Design the insulating liner that closes the top and bottom of a busbar box in a battery cabinet, so that a 12 mm test finger reaches no live metal (58 V).

- Datum: the middle of the steel bracket behind it; x toward the door, y up, z away from the wall.
- Bars, 240 long, stand on four insulators with 24 mm feet at x ±30, y ±108. These must stand on the steel itself.
- Two 24 mm pillars at x 0, y ±108 clamp the liner, with M6 screws through it.
- A guard closes the box at z 62 and x 80, a steel panel at x -90.6.
- Three 7.6 mm leads a pole leave upward at x ±62, z 18.5, with lugs and plugs already crimped on. Their ties pass the bracket's 3 x 8 slots, in pairs 10 apart at x ±62, y 95.
- An 18 mm main cable a pole leaves downward at x ±62, z 44, and is laid in from the guard's side.
- M6 wall nuts at x ±35, y ±140 need a 10 mm socket, 16 mm across its outside.
- Flame class V-0; 1,000 a year.

This is a floor with two walls, open where guard and panel close it. I cut it from 2 mm V-0 polycarbonate on a steel-rule die and bend both walls hot, which at 1,000 a year saves an injection mould.

Over the walls it measures 260. That leaves 8 mm beyond the bars' ends and still lets a socket onto the wall nuts. The walls end 0.5 short of the guard.

Four 26 mm windows let the bars' insulators stand on steel. The pillars clamp the floor to the bracket, with screws through 6.6 mm holes.

So that no lug or plug need be threaded through a hole, the upper wall has two keyholes open to its side edges. Each lead slips through a 9 mm throat, too narrow for the finger, into a 21 mm seat that holds three. Guard and panel cover the mouths.

The lower wall has two 18 mm notches, open toward the guard. With the cable at the bottom, 9 mm stays free above it.

The model, in build123d:

```python
"""Busbar shroud. It lines the bracket, clamped under the guard's pillars, and its two walls close the guard's ends against a finger.
The finished leads slip sideways into the upper wall's keyhole notches, whose mouths guard and rear panel then cover;
the main cables lie in the lower wall's notches."""

from math import radians, tan
from build123d import *

CLEAR = {4: 4.5, 5: 5.5, 6: 6.6, 8: 9, 10: 11}
BAR_PITCH, INSULATOR_PITCH = 60, 216
INSULATOR_H = 30
INSULATOR_SEAT = 24
BAR_T = 5
GUARD_T, GUARD_R, GUARD_FRONT, GUARD_REAR, GUARD_PLAY = 2, 4, 80, 88, 0.5  # the rear panel closes the guard's back
GUARD_Z = GUARD_T + 2 * INSULATOR_H
SHROUD_L, SHROUD_R, SHROUD_WINDOW = 260, 2, INSULATOR_SEAT + 2
TIE_Y = 62
TIE_Z = 95
TIE_SLOTS = 10
TIE_SLOT = (8, 3)
LEAD_SEAT, LEAD_SEAT_Z = 21, 18.5  # three leads fill it
LEAD_THROAT, THROAT_R = 9, 2  # a lead of 7.6 passes it, and a finger doesn't
MAIN_NOTCH, MAIN_NOTCH_Z = 18, INSULATOR_H + BAR_T + 9  # a main cable of 70 mm2 fills it


def folded(points, t, r, plane=Plane.XY):
    """The section of a sheet t thick, bent at the corners of its middle line with the inner radius (or radii) r."""
    path = [Vector(p) for p in points]
    ways = [(b - a).normalized() for a, b in zip(path, path[1:])]
    half = [Vector(-w.Y, w.X) * t / 2 for w in ways]
    radii = r if isinstance(r, list) else [r] * (len(path) - 2)
    with BuildSketch(plane) as section:
        with BuildLine():
            for side in (1, -1):
                last = path[0] + half[0] * side
                for k, radius in enumerate(radii):
                    setback = (radius + t / 2) * tan(radians(ways[k].get_angle(ways[k + 1]) / 2))
                    start = path[k + 1] - ways[k] * setback + half[k] * side
                    if (start - last).length > 1e-6:
                        Line(last, start)
                    last = path[k + 1] + ways[k + 1] * setback + half[k + 1] * side
                    TangentArc(start, last, tangent=ways[k])
                Line(last, path[-1] + half[-1] * side)
            for k in (0, -1):
                Line(path[k] + half[k], path[k] - half[k])
        make_face()
    return section.sketch


def across(y):
    """The level plane at height y; it looks down."""
    return Plane.XZ.offset(-y)


def tie_slots():
    """They leave two bridges for the leads' cable ties."""
    with BuildSketch() as slots:
        with Locations((-TIE_Y, TIE_Z), (TIE_Y, TIE_Z)):
            with GridLocations(TIE_SLOTS, 0, 2, 1):
                SlotOverall(*TIE_SLOT, rotation=90)
    return slots.sketch


y, low, high = (SHROUD_L - GUARD_T) / 2, GUARD_T / 2, GUARD_Z - GUARD_PLAY
with BuildPart() as shroud:
    section = folded([(-y, high), (-y, low), (y, low), (y, high)], GUARD_T, SHROUD_R, Plane.YZ.offset(-GUARD_REAR))
    extrude(section, GUARD_REAR + GUARD_FRONT - GUARD_PLAY, dir=(1, 0, 0))
    fillet(shroud.edges().filter_by(Axis.Y).group_by(Axis.Z)[-1], GUARD_R)
    with BuildSketch():
        with GridLocations(BAR_PITCH, INSULATOR_PITCH, 2, 2):
            Circle(SHROUD_WINDOW / 2)
        with GridLocations(0, INSULATOR_PITCH, 1, 2):
            Circle(CLEAR[6] / 2)
        add(tie_slots())
    extrude(amount=GUARD_T, mode=Mode.SUBTRACT)
    with BuildSketch(across(SHROUD_L / 2)):
        with Locations((0, LEAD_SEAT_Z)):
            with PolarLocations(TIE_Y, 2):
                Circle(LEAD_SEAT / 2)
                Rectangle(GUARD_REAR - TIE_Y, LEAD_THROAT, align=(Align.MIN, Align.CENTER))
    with BuildSketch(across(GUARD_T - SHROUD_L / 2)):
        for x in (-TIE_Y, TIE_Y):
            SlotCenterPoint((x, high), (x, MAIN_NOTCH_Z), MAIN_NOTCH)
    extrude(amount=GUARD_T, mode=Mode.SUBTRACT)
    corners = shroud.edges().filter_by(Axis.Y).group_by(Axis.Y)[-1].group_by(lambda edge: round(abs(edge.center().Z - LEAD_SEAT_Z), 2))
    fillet(corners.group(LEAD_THROAT / 2), THROAT_R)

result = shroud.part
```
